Each motor pod on our drone has a spinning case that needs a light guard on its outboard side, against branches, van walls and hands. Coordinates are about the rotor's axis, z up, angle 0 pointing outboard.

The spinning case is 80 mm across, from z = 19.5 to 48.5. Propeller blades sweep everything above z = 49. The guard fixes to the pod's flat underside, 80 mm across at z = −15, which has two M3 threads at radius 36, at +56° and −56°. A drain hole on the axis must stay open. Cover at least 65° to each side of straight outboard, and leave the case open to cooling air.

A hand may push the top of the guard with 20 N, and it must not touch the case. Rain and sun. 900 a year.

An open basket lets the air through. Being one springy piece needed 900 times a year, it suits moulding in PA6.

Six bars spread over 140° rise from a flat base 3.5 mm thick to a hoop at z = 39, which is 10 mm below the blades. Beside the case the gap is at least 9.4 mm.

The bars lean outward 3°. Their outer faces lie on one cone, from radius 52 to 55, and the hoop sits outside that cone. The mould can therefore part along the cone and open straight, without slides.

Plain bars that thin from 3.6 mm at the foot to 2.4 mm would fail the push, even if the hoop shared 20 N among all six. In damp nylon, at about 1 GPa, they would bend about 14 mm and the spokes, which overhang the pod by 10 mm, would add about 8 mm. With 12.5 mm to the case, that is some 10 mm too far.

So each bar has a rib about 3 mm thick on its inner side, from the base up to z = 16, that ends 0.5 mm from the fixed pod, which is 80 mm across up to z = 17.5. The rib's draft opens that gap to 0.8 mm at its top. When the hoop is pushed, the ribs lean on the pod and only the top 21.5 mm of each bar bends.

A push on the end of the hoop falls almost wholly on one bar. Thinned towards 2.4 mm, that bar would see 86 MPa just above its rib, and damp PA6 yields at about 40 MPa. The bars are therefore 4.5 mm thick all the way up, which brings it down to 20 × 21.5 / 12 = 36 MPa. One bar alone, 3.3 mm wide on average, then bends 20 × 21.5³ / (3 × 1,000 × 25) = 2.7 mm, and closing the rib's gap moves the hoop another 0.8 × 52.5 / 31 = 1.4 mm. That takes about 4 mm of the 10.5 mm between the bars' tops and the case. The gap still needs a test, with damp nylon.

The base is three arcs joined by spokes, with two 8 mm screw eyes. The inner arc leaves the drain open.

The model, in build123d:

```python
"""Cage guard."""

import math
from build123d import *

CLEAR = {3: 3.4, 4: 4.5, 5: 5.5}
POD_D, POD_BOTTOM = 80, -14
LOBE_ANGLES = (56, 124, 236, 304)
COVER_BOLT_R = 36
COVER_T = 1
CAGE_BARS, CAGE_TOP, CAGE_T, CAGE_BAR_W = (-70, -42, -14, 14, 42, 70), 39, 3, (4.5, 3)
CAGE_R = (52, 55)  # foot and top: the bars lean 3 degrees, at which the mould shuts between them
CAGE_SEAT, CAGE_HUB_R = POD_BOTTOM - COVER_T, 17
CAGE_BOTTOM = CAGE_SEAT - 3.5
CAGE_RIB_TOP, CAGE_RIB_W, CAGE_RIB_GAP = 16, (3.4, 2.6), (0.5, 0.8)  # foot and top: the ribs lean on the pod when the hoop is pushed
UP = (Align.CENTER, Align.CENTER, Align.MIN)


def polar(r, angle):
    return r * math.cos(math.radians(angle)), r * math.sin(math.radians(angle))


def cage_cone():
    """The cone on which the cage's bars lie."""
    with BuildPart() as cone:
        with Locations((0, 0, CAGE_BOTTOM)):
            Cone(*CAGE_R, CAGE_TOP - CAGE_BOTTOM, align=UP)
    return cone.part


(low, high), (wide, slim), end, cone = CAGE_R, CAGE_BAR_W, CAGE_BARS[-1], cage_cone()
with BuildPart() as cage:
    with BuildSketch(Plane.XY.offset(CAGE_BOTTOM)):
        with BuildLine():
            CenterArc((0, 0), low - 1, -end, 2 * end)
        trace(line_width=CAGE_T + 1)
        with BuildLine():
            CenterArc((0, 0), COVER_BOLT_R, -end, 2 * end)
        trace(line_width=CAGE_T)
        with BuildLine():
            CenterArc((0, 0), CAGE_HUB_R, -end, 2 * end)
        trace(line_width=CAGE_T)
        for angle in CAGE_BARS:
            with Locations(polar(35.5, angle)):
                Rectangle(40, CAGE_T, rotation=angle)
        with Locations([polar(COVER_BOLT_R, a) for a in (LOBE_ANGLES[0], LOBE_ANGLES[-1])]):
            Circle(4)
            Circle(CLEAR[3] / 2, mode=Mode.SUBTRACT)
    extrude(amount=CAGE_SEAT - CAGE_BOTTOM)
    for angle in CAGE_BARS:
        for z, r, w in ((CAGE_BOTTOM, low - 4.5, wide), (CAGE_TOP, high - 4.5, slim)):
            with BuildSketch(Plane.XY.offset(z)):
                with Locations(polar(r + 3, angle)):
                    Rectangle(6, w, rotation=angle)
        loft()
        # the rib between bar and pod
        for z, gap, w in zip((CAGE_BOTTOM, CAGE_RIB_TOP), CAGE_RIB_GAP, CAGE_RIB_W):
            with BuildSketch(Plane.XY.offset(z)):
                with Locations(polar(POD_D / 2 + gap + 5, angle)):
                    Rectangle(10, w, rotation=angle)
        loft()
    add(cone, mode=Mode.INTERSECT)
    with BuildSketch(Plane.XZ.rotated((0, 0, -end - 2))):
        inner = high - (high - low) * CAGE_T / (CAGE_TOP - CAGE_BOTTOM)
        Polygon((inner, CAGE_TOP - CAGE_T), (high + CAGE_T, CAGE_TOP - CAGE_T), (high + CAGE_T, CAGE_TOP), (high, CAGE_TOP), align=None)
    revolve(axis=Axis.Z, revolution_arc=2 * end + 4)

result = cage.part
```
